In an RJ45 socket, this spring carries 0.5 A from a plug's blade to a circuit board, through 750 matings at up to 85 °C, and must press on the blade with about 1 N or more. Depths count from the socket's face and heights from the body's underside: the tail is soldered in a 0.8 mm hole 7.5 mm deep, in a board from 13.4 to 14.2 mm up; an insulating bar grips the spring from 5.5 mm deep rearward, between 11.3 and 13.4 mm up; the socket's end wall is at 1.2 mm; and the tip rests in a slot 0.6 mm wide, whose floor falls rearward at 24 degrees and is 8.0 mm up at 9.7 mm deep. Neighbouring springs stand 1.02 mm away on either side, and 4,000,000 are needed a year.

Only 8.5 mm of depth lies between wall and tip, so the spring doubles back on itself: a leg runs forward from the tail, turns at 1.7 mm deep and returns as a sloping beam. Leg, bend and beam then share the bending.

- **Material:** phosphor bronze strip, 0.4 mm, in spring temper, which holds its force at 85 °C better than brass. Gold plating is for the matings.
- **Width:** 0.75 mm round the bend, where the moment is greatest, tapering to 0.46 mm. That gives the bend 1.6 times the section and leaves 0.27 mm to a like neighbour.
- **Bends:** inside radius 0.8 mm, two thicknesses, formed in a progressive die.
- **Beam:** formed at 28°, as the program draws it. The slot's floor lifts it to 24°, and these 4° are its preload. Formed at the floor's own 24°, it would lack the preload's 0.28 mm at the blade, which at about 1.4 N/mm is 0.4 N, and would press the lowest plug with only 0.7 N. The free tip is 9.52 mm deep, and swings back to 9.7 mm as it is lifted.
- **Tail:** its 0.61 mm diagonal passes the 0.8 mm hole, and it stands 0.25 mm above the board for the solder.

Estimated force is 1.1 to 1.6 N. Stress inside the bend nears 650 MPa against a 690 MPa yield, so samples must prove it.

CAD program (CadQuery, mm):

```python
"""Short contact. Lines 1, 3, 5 and 7

Drawn as formed. In its slot the beam is lifted by 4 degrees, which preloads it.
"""

from math import radians, tan
import cadquery as cq

HEIGHT = 16
NOSE = 11.2
BOARD_T = 0.8
BOARD_Z = 13.4
BOARD_TOP = BOARD_Z + BOARD_T
TAIL_ROWS = (7.5, 9.5)
TAIL_OUT = 0.25
STRIP, STRIP_BEND = 0.4, 0.8  # thickness and inside radius
BEAM_W, TURN_W, TAPER = 0.46, 0.75, (3.2, 4.5)  # wide only round the return bend, where the moment is greatest
TURN_Y, LEG_Z, LEG_ANGLE = 1.7, 13.1, 8
KINK_Y, KINK_Z, TIP_Y = 4.2, 10.7, 9.52  # the tip seats at 9.7
BEAM_ANGLE = 28  # 4 degrees steeper than the slot's floor, for the preload


def slope(run, angle):
    return run * tan(radians(angle))


def leg(y):
    """A point on the middle of a contact's leg."""
    return y, LEG_Z - slope(y - TURN_Y, LEG_ANGLE)


def beam(y):
    """A point on the middle of a contact's sloping beam."""
    return y, KINK_Z - slope(y - KINK_Y, BEAM_ANGLE)


def edges_at(body, points):
    """The edges across the strip at these corners of its profile."""
    return body.edges("|X").filter(
        lambda e: any((e.Center() - cq.Vector(0, p.x, p.y)).Length < 1e-4 for p in points)
    )


def folded(corners, width, thickness, radius):
    """A strip of sheet, bent along these corners of its middle."""
    middle = [cq.Vector(y, z, 0) for y, z in corners]
    normals = []
    for a, b in zip(middle, middle[1:]):
        d = (b - a).normalized()
        normals.append(cq.Vector(-d.y, d.x, 0))

    # mitred corners on both sides of the middle line
    mitres = [(m + n) * (1 / (1 + m.dot(n))) for m, n in zip(normals, normals[1:])]
    shifts = [s * (thickness / 2) for s in [normals[0], *mitres, normals[-1]]]
    left = [p + s for p, s in zip(middle, shifts)]
    right = [p - s for p, s in zip(middle, shifts)]

    inside, outside = [], []
    for i in range(1, len(middle) - 1):
        turns_left = normals[i - 1].cross(normals[i]).z > 0
        inside.append(left[i] if turns_left else right[i])
        outside.append(right[i] if turns_left else left[i])

    strip = (
        cq.Workplane("YZ")
        .polyline([(p.x, p.y) for p in left + right[::-1]])
        .close()
        .extrude(width / 2, both=True)
    )
    strip = edges_at(strip, inside).fillet(radius)
    return edges_at(strip, outside).fillet(radius + thickness)


def contact_path(row):
    """Corners of the solder tail, the leg, the return bend and the kinked beam."""
    return [(row, BOARD_TOP + TAIL_OUT), leg(row), leg(TURN_Y), (TURN_Y, KINK_Z), beam(KINK_Y), beam(TIP_Y)]


row = TAIL_ROWS[0]

wide, narrow = TAPER
trim = (
    cq.Workplane("XY")
    .polyline([(TURN_W / 2, wide), (TURN_W / 2, NOSE), (BEAM_W / 2, NOSE), (BEAM_W / 2, narrow)])
    .close()
    .extrude(HEIGHT)
)
spring = folded(contact_path(row), TURN_W, STRIP, STRIP_BEND).cut(trim).cut(trim.mirror("YZ"))

result = spring
```
